When a 4.7 kg robot falls on its front, two guards, one on each side of the chest, should meet the turf first, give way and recover. Seen from the side, with x to the rear and z up from the hip axes, a guard's upper end lies on a level plate at z 199, held by an M3 screw at x -17. Its lower end lies against the underside of a tab, at an M3 screw at x -33.5, z 50.8; the tab slopes down to the rear at 40°. Both screws tighten on steel sleeves 5 mm across and 3 mm long. Between screw head and sleeve lies an aluminium strip 14 mm wide and 2 mm thick at the upper end, and a steel washer 12 mm across and 1 mm thick at the lower. Between the two guards the chest cover reaches forward to x -59; behind the front of each rod it lies at x -54 to -51. The whole fall frees about 7.2 J, and the ends should not see more than about 200 N. Ten guards a year.

The hoop has to bend a long way and come back, so I use an 8 mm rod of hard polyurethane, formed hot. It runs in one plane through bends of 25, 83 and 70 mm radius, with a short straight between the last two. The front of the curve leaves about 20 mm between rod and cover. I estimate that each hoop takes 1.0 to 1.7 J at 100 to 180 N over 16 to 19 mm of travel; then it lies on the cover, which shares the rest. This has to be tested.

Both ends are pressed flat over 13 mm, to 3.2 mm thick and 15.7 wide, which keeps the rod's cross-section nearly the same. The flats lie on the hoop's inner side, against plate and tab. A 5.1 mm hole passes the sleeve. As the sleeve is 3 mm long, the screw squeezes the plastic by only 0.2 mm and stays tight on steel.

CAD program (CadQuery, mm):

```python
"""Chest guard. A hoop of polyurethane rod, 64 Shore D, formed hot, with both ends pressed flat. In a forward fall it gives 16 to 19 mm at under 200 N, lies on the chest, and springs back."""

import math
import cadquery as cq

T = 2                                   # thickness of the plate under the upper end; DECK_Z is its underside
DECK_Z = 197


class GUARD:
    d = 8
    x = -10
    flat = 13
    hole = 7
    bore = 5.1
    path = [(23, 0), (25, 42), (83, 48), (20, 0), (70, 50), (28, 0)]    # (straight, 0) or (radius, angle)


GUARD_FLAT = 0.4 * GUARD.d
Y = cq.Vector(0, 1, 0)


def direction(angle):
    return cq.Vector(math.cos(math.radians(angle)), math.sin(math.radians(angle)))


def guard_stations():
    """Place and heading at each change of the guard's curve, in the torso's x and z."""
    p, heading = cq.Vector(GUARD.x, DECK_Z + T + GUARD.d / 2), 180
    stations = [(p, direction(heading))]
    for size, angle in GUARD.path:
        if angle:
            centre = p + direction(heading + 90) * size
            heading += angle
            p = centre - direction(heading + 90) * size
        else:
            p = p + direction(heading) * size
        stations.append((p, direction(heading)))
    return stations


def upright(v):
    return cq.Vector(v.x, 0, v.y)


stations = guard_stations()
blend = GUARD.flat + 1.2 * GUARD.d
ends = [
    cq.Plane(origin=upright(p), xDir=Y.cross(upright(way)), normal=upright(way) * s)
    for (p, way), s in ((stations[0], 1), (stations[-1], -1))
]

start = stations[0][0] + stations[0][1] * blend
path = cq.Workplane("XZ").moveTo(start.x, start.y)
for k, ((p, way), (_, angle)) in enumerate(zip(stations[1:], GUARD.path)):
    if angle:
        path = path.tangentArcPoint((p.x, p.y), relative=False)
    else:
        p = p - way * (blend if k == len(GUARD.path) - 1 else 0)
        path = path.lineTo(p.x, p.y)

guard = cq.Workplane(ends[0]).workplane(offset=blend).circle(GUARD.d / 2).sweep(path.wire())
for end in ends:
    flat = (
        cq.Workplane(end)
        .moveTo((GUARD_FLAT - GUARD.d) / 2, 0)
        .slot2D(1.96 * GUARD.d, GUARD_FLAT, 90)
        .extrude(GUARD.flat)
    )
    neck = (
        cq.Workplane(end)
        .workplane(offset=GUARD.flat)
        .moveTo((GUARD_FLAT - GUARD.d) / 2, 0)
        .slot2D(1.96 * GUARD.d, GUARD_FLAT, 90)
        .workplane(offset=blend - GUARD.flat)
        .slot2D(GUARD.d + 0.02, GUARD.d, 90)
        .loft()
    )
    hole = (
        cq.Workplane(cq.Plane(origin=end.toWorldCoords((0, 0, GUARD.hole)), xDir=Y, normal=end.xDir))
        .circle(GUARD.bore / 2)
        .extrude(GUARD.d, both=True)
    )
    guard = guard.union(flat).union(neck).cut(hole)

result = guard
```
